Please design the end cushion for three joints of a large robot arm. A joint touches it only when it creeps past its working range, or sinks on to it with its brake let go. We need 4,800 a year.

Take the seat on the arm as datum. It is at least 56 mm wide over its rounded edges, but at the shoulder it ends 21 mm from the screw's centre on one side, and the cushion may overhang there. On it lies a steel plate, 44 × 44 × 3 mm with 5 mm corners, which the cushion must stay on. One M8 button-head screw through the plate's centre holds everything down. It goes in last, from the struck side. Its head is 14 mm wide and ends 7.4 mm above the datum.

The other side is a flat lug, the nearly flat back of the lower arm or the rim of a 200 mm disc. It must first touch at 24 mm above the datum, and may then travel 10 mm. The heaviest joint rests on the cushion with about 28 kN. Expect gear oil, grease, sawdust and hosing down.

Oil and grease rule out natural rubber, so this is NBR. It is pressed and bonded on to the steel plate in a shut mould, which leaves the screw to hold only the plate.

The block is 24 mm high, where the lug must first touch. It measures 50 mm square at the seat, so it stays 3 mm inside the edges of a 56 mm seat and wraps the plate's rim in 3 mm of rubber. At the shoulder it overhangs one side by 4 mm. It tapers to 46 mm at the face to leave the mould, and the struck edge is rounded 2 mm so that it doesn't tear.

The screw goes in through a central hole, 18 mm wide at the seat and 19 at the face, which clears the 14 mm head by 2 mm all round. The head lies 16.6 mm under the face; after the full 10 mm of travel, 6.6 mm remain.

Near the face the section is about 1,800 mm², so 28 kN means 16 N/mm². That is high for rubber. Whether it holds this within 10 mm must be tested in a press, and the hardness chosen from that.

CAD program (build123d, mm):

```python
"""Damper."""

import math
from build123d import *

def grid(width, height, centre=(0, 0)):
    return [(centre[0] + u * width / 2, centre[1] + v * height / 2) for u, v in ((1, 1), (-1, 1), (-1, -1), (1, -1))]


DAMPER, DAMPER_PLATE = (50, 24), (44, 3)  # rubber bonded to a steel plate; the screw's head lies 16.6 under the face, for a stroke of 10


def outline(corners):
    """A closed wire through corners (u, v), or (u, v, radius) where it is rounded."""
    marks = []
    for before, corner, after in zip(corners[-1:] + corners[:-1], corners, corners[1:] + corners[:1]):
        p = Vector(corner[:2])
        if len(corner) < 3:
            marks.append([p])
            continue
        a, b = (Vector(before[:2]) - p).normalized(), (Vector(after[:2]) - p).normalized()
        half = math.acos(a.dot(b)) / 2
        reach = corner[2] / math.tan(half)
        marks.append([p + a * reach, p + (a + b).normalized() * corner[2] * (1 / math.sin(half) - 1), p + b * reach])
    edges = []
    for here, there in zip(marks, marks[1:] + marks[:1]):
        edges += [Edge.make_three_point_arc(*here)] if len(here) == 3 else []
        edges.append(Edge.make_line(here[-1], there[0]))
    return Wire(edges)


def rounded(width, height, radius, centre=(0, 0)):
    return outline([(*corner, radius) for corner in grid(width, height, centre)])


def turned(profile, plane=Plane.XY, mode=Mode.ADD):
    """Revolves a profile of (radius, height) about the plane's normal."""
    return revolve(plane * (Plane.XZ * Face(outline(profile))), Axis(plane.origin, plane.z_dir), mode=mode)


def slab(wire, start, end, plane=Plane.XY, mode=Mode.ADD, edge=0.0):
    """Extrudes an outline between two heights over the plane; edge rounds both rims."""
    solid = extrude(plane.offset(start) * Face(wire), end - start, dir=plane.z_dir, mode=Mode.PRIVATE).solid()
    if edge:
        solid = solid.fillet(edge, [e for f in solid.faces().filter_by(plane) for e in f.edges()])
    return add(solid, mode=mode)


def lofted(levels, plane=Plane.XY, mode=Mode.ADD, smooth=False, edge=0.0):
    """Lofts through (height, outline) over the plane; edge rounds the last rim."""
    solid = Solid.make_loft([plane.offset(height) * wire for height, wire in levels], ruled=not smooth)
    if edge:
        last = min(solid.faces().filter_by(GeomType.PLANE), key=lambda f: abs(plane.to_local_coords(f.center()).Z - levels[-1][0]))
        solid = solid.fillet(edge, last.edges())
    return add(solid, mode=mode)


with BuildPart() as damper:
    lofted([(0, rounded(DAMPER[0], DAMPER[0], 8)), (DAMPER[1], rounded(DAMPER[0] - 4, DAMPER[0] - 4, 7))], edge=2)
    turned([(0, 0), (9, 0), (9.5, DAMPER[1]), (0, DAMPER[1])], mode=Mode.SUBTRACT)
    slab(rounded(DAMPER_PLATE[0], DAMPER_PLATE[0], 5), 0, DAMPER_PLATE[1], mode=Mode.SUBTRACT)

result = damper.part
```
